A magnetically floated shaft carries the rotor of a turbomolecular pump at 48,000 rpm. Distances are in mm below the rotor's seat.

- Rotor: aluminium spigot, 16.015 across and 4 long; six M4 bolts on a 31 circle; room 41 across. A fixed cap lies 6.5 below.
- Glued rings, 16 bore, from 21 to 104. One, with a 16.1 bore, is a two-pole motor magnet whose flux crosses the shaft. A collar of 15.5 bore, shrunk on 0.025 tight, closes them from 104 to 108.5.
- Touchdown bearings, normally untouched: 25 bore from 9 to 16, and a 12 bore pair from 112 to 122. Play is 0.12 radially, and 0.2 axially at the pair.
- Thrust disc: 9 bore, from 122.2 to 133.4. Its M8 × 1 nut ends at 141.4.
- It must survive landings at full speed.
- Vacuum and dry nitrogen; no oil or plating.
- Quantity: 600 a year.

Two demands pick the steel: it must be magnetic, to carry the motor magnet's flux, and hard, to land in bearings at speed. Stainless 420 is both, and needs no plating. I turn it, harden it, then grind the seats, because hardening distorts them.

The diameters step down from the head: 24.76, 15.98, 15.525, 11.76 and 8.995 mm, then the M8 thread. Every ring therefore slides on from below without scraping a finished seat. The journals are 0.24 mm smaller than their bearings, which gives the 0.12 mm of play. A shoulder 111.8 mm down stands 0.2 mm above the lower pair and stops downward travel.

The head is 40 mm across and 5 mm thick, enough for the six M4 threads. Its 16 mm recess surrounds the rotor's spigot. Aluminium grows more than steel, so the fit tightens as the rotor warms.

A 6.5 mm relief separates thread and disc seat. It lies inside the disc, so the nut clamps before it runs out of thread.

The model, in build123d:

```python
"""Shaft. Origin on the face under the rotor; stock is what is left on the seats for grinding."""

from collections import namedtuple
from math import cos, radians, sin
from build123d import *

EDGE = 0.5
BOND = 0.02
ROTOR_HOLES = (31, 6, 0)
WEB_Z = 155
Radial = namedtuple("Radial", "name offset core_h target_h build")
MAGNET = Radial("Magnet", 33, 15, 17, 3.2)
MOTOR_Z = 92.5
UPPER_BEARING = (25, 37, 7)
LOWER_BEARING = (12, 21, 5)
LOWER_RETAINER_Z = 43
RADIAL_PLAY = 0.12
AXIAL_GAP = 0.4
AXIAL_PLAY = 0.2
SHAFT_D = 16
END_SEAT_D = 15.5
HEAD_D = 40
HEAD_T = 5
SPIGOT_D = 16
COLLAR_SHRINK = 0.025
DISC_PLAY = 0.005
COLLAR_H = 4.5
DISC_T = 4
DISC_BORE = 9
NUT_THREAD = 8
NUT_H = 8
RELIEF_D = 6.5
RELIEF_W = 2
JOURNAL_Z = MOTOR_Z + MAGNET.offset + MAGNET.target_h / 2
END_COLLAR_Z = 2 * MOTOR_Z - JOURNAL_Z - COLLAR_H
YOKE_Z = 26
PAIR_Z = LOWER_RETAINER_Z - 2 * LOWER_BEARING[2]
DISC_Z = YOKE_Z - AXIAL_GAP - DISC_T
NUT_Z = DISC_Z - NUT_H
UPWARD = (Align.CENTER, Align.CENTER, Align.MIN)


def polar(r, angle, z=0):
    return (r * cos(radians(angle)), r * sin(radians(angle)), z)


def places(circle, z=0):
    d, count, first = circle
    return [polar(d / 2, first + 360 * k / count, z) for k in range(count)]


def boss(d, z0, z1, mode=Mode.ADD):
    with Locations((0, 0, min(z0, z1))):
        Cylinder(d / 2, abs(z1 - z0), align=UPWARD, mode=mode)


def bore(d, z0, z1):
    boss(d, z0, z1, Mode.SUBTRACT)


def holes(circle, d, z0, z1):
    with Locations(*places(circle)):
        bore(d, z0, z1)


def rims(part, *circles):
    """The round edges about the axis with these diameters and heights."""
    return [e for e in part.edges().filter_by(GeomType.CIRCLE) for d, z in circles
            if abs(e.radius - d / 2) < 1e-4 and (e.arc_center - Vector(0, 0, z)).length < 1e-4]


def shaft_seats():
    """Diameter, start and end of the disc's seat, the lower journal, the end collar's seat, the glued rings' seat and the upper journal."""
    sizes = (DISC_BORE - DISC_PLAY, LOWER_BEARING[0] - 2 * RADIAL_PLAY, END_SEAT_D + COLLAR_SHRINK, SHAFT_D - BOND, UPPER_BEARING[0] - 2 * RADIAL_PLAY)
    steps = (DISC_Z + RELIEF_W, PAIR_Z - AXIAL_PLAY, LOWER_RETAINER_Z + AXIAL_PLAY, END_COLLAR_Z + COLLAR_H + 1, JOURNAL_Z, WEB_Z - HEAD_T)
    return [(d, z0 - WEB_Z, z1 - WEB_Z) for d, z0, z1 in zip(sizes, steps, steps[1:])]


stock = 0

seats = [(d + 2 * stock, z0, z1) for d, z0, z1 in shaft_seats()]
tip, relief = NUT_Z - WEB_Z, seats[0][1]
with BuildPart() as part:
    boss(NUT_THREAD, tip, relief - RELIEF_W)
    boss(RELIEF_D, tip, relief)
    boss(HEAD_D, -HEAD_T, 0)
    for seat in seats:
        boss(*seat)
    bore(SPIGOT_D - 2 * stock, -HEAD_T, 0)
    chamfer(rims(part, (NUT_THREAD, tip)), 0.7)
    chamfer(rims(part, seats[2][:2], (SPIGOT_D - 2 * stock, 0)), EDGE + stock)
    holes(ROTOR_HOLES, 4, -HEAD_T, 0)

result = part.part
```
